Holds a UV-visible detector's optics in line and keeps stray light out; 50 a year. Origin: grating's axis at beam height.
- Beam: lamp lens (12.6 across) at x = -55, y = 40; slit (-55, -10); mirror (-55, -70); grating (0, 0); splitter (0, -81); flow cell on the outside at (0, -110), M4 at x = ±12; the cell's hood on the same face, M3 at x = -35 and 32. Reference photodiode, 9.1 across, at x = 45, y = -81.8, behind a 1.6 bore.
- Slit, mirror and splitter stand on 14 mm posts, feet at z = -16, each with an M4 thread below and two 2 mm pins, 9 apart, turned 0, -19.1 and -45 degrees.
- Grating motor: face z = -24, pilot 22, M3 on a 31 square. Filter solenoid at (-43, 15), M3 at ±5.5; its 3 mm lead goes down through the floor between them.
- Lamp house: M4 at x = -71 and -39, z = -20.
- Pillars below: M4 at x = -68/28, y = -93/23.
- Room: 160 x 155 x 60.

Every optic refers to the next, so one solid body should hold all seats. I mill the box from a block of 6061, 130 x 150 x 40 mm, and anodise it black against reflections. Walls and floor are 8 mm thick.

Two baffles, 4 mm thick, are left standing and part it into three rooms: lamp and slit, mirror and grating, and splitter. Light passes the first through a 6 mm hole and the second through a 14 mm gap. Stray lamp light has no straight way to the diodes.

The rooms are 32 mm deep with 7 mm corners, which a 14 mm cutter reaches. Fitted pin holes in the floor set each post's angle, so mirror and splitter need no adjusters. Lens and reference diode sit in 4 mm deep seats in the walls. M3 threads round the rim take a flat lid.

CAD program (build123d, mm):

```python
"""Optical box. The origin is the middle of its plan at beam height; the brief's datum, the grating's axis, stands at (20, 35) here."""

import math
from build123d import *

UNF10, UNF14 = 4.83, 6.35  # 10-32 high-pressure port, 1/4-28 low-pressure port
PITCH = {3: 0.5, 4: 0.7, 5: 0.8, 6: 1, 8: 1.25, 10: 1.5, UNF10: 0.794, UNF14: 0.907}
CONE_D = (3.2, 2)
CLEAR = {3: 3.4, 4: 4.5, 5: 5.5, 6: 6.6, 8: 9}
LEAD_IN = 0.4


def grid(first, second):
    return [(a, b) for a in first for b in second]


def square(side, at=(0, 0)):
    return grid((at[0] - side / 2, at[0] + side / 2), (at[1] - side / 2, at[1] + side / 2))


def about(middle, size):
    return middle - size / 2, middle + size / 2


NEMA17_HOLES = 31
NEMA17_PILOT = 22
OPTICS_SIZE = (130, 150)
OPTICS_Z = (-24, 16)
OPTICS_WALL = 8
PILLARS, LID_SCREWS = grid(about(0, 96), about(0, 116)), grid(about(0, 122), about(0, 120))
LAMP_X, MIRROR_AT, GRATING_AT, SPLITTER_AT = -35, (-35, -35), (20, 35), (20, -46)
FILTER_AT = (LAMP_X + 12, 50)
FILTER_SCREWS = grid(about(0, 11), [0])
SLIT_Y = 25
LAMP_HOUSE_SCREWS = [(-16, -20), (16, -20)]
POST_GROOVE = 2.1
POST_PINS = grid([0], about(0, 9))
POST_PIN = (2, 10)
LENS_D = 12.6
CELL_BORE = 1.6
SPLITTER_T, DIODE_SEAT, BAFFLE_GAP = 1, 4, (14, 6)
REFERENCE_Y = SPLITTER_AT[1] - (POST_GROOVE - SPLITTER_T) / math.sqrt(2)  # a bore like the cell's, at the same focus, gives the reference diode the same band
ENTRY_CORNER, SPLITTER_CORNER, BAFFLE = (-9, 12), (0, -19), 4  # baffles part the lamp's light and the diodes from the grating's room
CELL_SCREWS = about(0, 24)
HOOD_SCREWS = grid((-15, 52), [0])
ADD, CUT = Mode.ADD, Mode.SUBTRACT
WAY = {"x": Vector(1, 0, 0), "y": Vector(0, 1, 0), "z": Vector(0, 0, 1)}
MIDDLE = [(0, 0)]


def spot(axis, level, at=(0, 0)):
    """The point at that level of an axis; at: its two other coordinates, in the order x, y, z."""
    return Vector(*{"x": (level, *at), "y": (at[0], level, at[1]), "z": (*at, level)}[axis])


def across(axis, level):
    return {"x": Plane.YZ, "y": Plane.XZ, "z": Plane.XY}[axis].offset(-level if axis == "y" else level)


def prism(axis, span, corners, mode=ADD):
    """Extrudes an outline of corners (a, b) or (a, b, radius)."""
    with BuildSketch(across(axis, span[0])) as outline:
        Polygon(*[c[:2] for c in corners], align=None)
        for c in corners:
            if len(c) > 2 and c[2]:
                fillet(outline.vertices().sort_by_distance((*c[:2], 0))[0], c[2])
    extrude(outline.sketch, span[1] - span[0], WAY[axis], mode=mode)


def block(x, y, z, r=0, axis="z", mode=ADD):
    """A block between two sizes on each axis; r rounds the edges along one of them."""
    span, a, b = {"x": (x, y, z), "y": (y, x, z), "z": (z, x, y)}[axis]
    prism(axis, span, [(a[0], b[0], r), (a[1], b[0], r), (a[1], b[1], r), (a[0], b[1], r)], mode)


def inset(span, by):
    return span[0] + by, span[1] - by


def shifted(spots, by):
    return [(a + by[0], b + by[1]) for a, b in spots]


def hole(axis, d, span, spots=MIDDLE, kind="through", pitch=None, frame=Location()):
    """Holes from the first level to the second. kind: through, point (blind, as drilled), flat (counterbore), sink (countersunk for a screw of size d),
    tap (blind), tap flat (a port with a flat floor), tap through, fit (a blind H7 seat), fit through, cone (a steel ferrule's seat),
    ream (a blind sealing bore), flare (a pointed seat or lead-in) or fine (a passage drilled on from a floor)."""
    depth, p = abs(span[1] - span[0]), pitch or PITCH.get(d, 0)
    core = round(d - p, 1)
    side = {"through": lambda: [(d, 0), (d, depth), (0, depth)],
            "flat": lambda: [(d, 0), (d, depth), (0, depth)],
            "ream": lambda: [(d, 0), (d, depth), (0, depth)],
            "point": lambda: [(d, 0), (d, depth), (0, depth + 0.18 * d)],
            "fine": lambda: [(d, 0), (d, depth), (0, depth + 0.18 * d)],
            "cone": lambda: [(d, 0), (CONE_D[1], depth), (0, depth)],
            "flare": lambda: [(d, 0), (0, depth)],
            "sink": lambda: [(2.24 * d + 0.1, 0), (CLEAR[d], (2.24 * d + 0.1 - CLEAR[d]) / 2), (CLEAR[d], depth), (0, depth)],
            "tap": lambda: [(d, 0), (d, depth), (core, depth), (core, depth + 3 * p), (0, depth + 3 * p + 0.18 * core)],
            "tap flat": lambda: [(d, 0), (d, depth), (core, depth), (core, depth + 2 * p), (0, depth + 2 * p)],
            "tap through": lambda: [(d, 0), (d, depth), (0, depth)],
            "fit": lambda: [(d + 2 * LEAD_IN, 0), (d, LEAD_IN), (d, depth), (0, depth)],
            "fit through": lambda: [(d + 2 * LEAD_IN, 0), (d, LEAD_IN), (d, depth), (0, depth)]}[kind]()
    cutter = Solid.revolve(Face(Wire.make_polygon([(0, 0, 0), *[(dia / 2, 0, z) for dia, z in side]])), 360, Axis.Z)
    way = WAY[axis] * math.copysign(1, span[1] - span[0])
    add([frame * Plane(spot(axis, span[0], s), z_dir=way).location * cutter for s in spots], mode=CUT)


def optic_posts():
    """Place and turn of the slit, mirror and splitter."""
    ray = math.degrees(math.atan2(GRATING_AT[1] - MIRROR_AT[1], GRATING_AT[0] - MIRROR_AT[0]))
    return [((LAMP_X, SLIT_Y), 0), (MIRROR_AT, (ray - 90) / 2), (SPLITTER_AT, -45)]


def post_pins():
    """Two dowels set each post's angle."""
    return [tuple((Pos(*at) * Rot(0, 0, turn) * Pos(*pin)).position)[:2] for at, turn in optic_posts() for pin in POST_PINS]


x, y = (about(0, s) for s in OPTICS_SIZE)
(low, top), wall = OPTICS_Z, OPTICS_WALL
with BuildPart() as box:
    block(x, y, OPTICS_Z)
    (left, right), (front, back), (ex, ey), (sx, sy) = inset(x, wall), inset(y, wall), ENTRY_CORNER, SPLITTER_CORNER
    floor, rooms, r = (low, low + wall), (low + wall, top), 7
    block((left, ex - BAFFLE), (ey + BAFFLE, back), rooms, r, mode=CUT)
    block((sx + BAFFLE, right), (front, sy - BAFFLE), rooms, r, mode=CUT)
    prism("z", rooms, [(left, front, r), (sx, front, r), (sx, sy, r), (right, sy, r), (right, back, r), (ex, back, r), (ex, ey, r), (left, ey, r)], CUT)
    hole("y", 6, (ey + BAFFLE, ey), [(LAMP_X, 0)])
    block(about(SPLITTER_AT[0], BAFFLE_GAP[0]), (sy - BAFFLE, sy), (-BAFFLE_GAP[1], top), mode=CUT)
    hole("z", POST_PIN[0], floor, post_pins(), "fit through")
    hole("y", 3, (y[0], y[0] + 5.3), HOOD_SCREWS, "tap")
    hole("z", NEMA17_PILOT, floor, [GRATING_AT])
    hole("z", CLEAR[3], floor, square(NEMA17_HOLES, GRATING_AT) + shifted(FILTER_SCREWS, FILTER_AT))
    hole("z", CLEAR[4], floor, [at for at, _ in optic_posts()] + PILLARS + [FILTER_AT])
    hole("z", 3, (top, top - 7), LID_SCREWS, "tap")
    hole("y", LENS_D + 0.1, (y[1], y[1] - 4), [(LAMP_X, 0)], "flat")
    hole("y", 10, (y[1], y[1] - wall), [(LAMP_X, 0)])
    hole("y", 4, (y[1], y[1] - 9), shifted(LAMP_HOUSE_SCREWS, (LAMP_X, 0)), "tap")
    hole("y", 6, (y[0], y[0] + wall), [(SPLITTER_AT[0], 0)])
    hole("y", 4, (y[0], y[0] + wall + 3), shifted(grid(CELL_SCREWS, [0]), (SPLITTER_AT[0], 0)), "tap through")
    hole("x", 9.2, (x[1], x[1] - DIODE_SEAT), [(REFERENCE_Y, 0)], "flat")
    hole("x", CELL_BORE, (x[1], x[1] - wall), [(REFERENCE_Y, 0)])

result = box.part
```
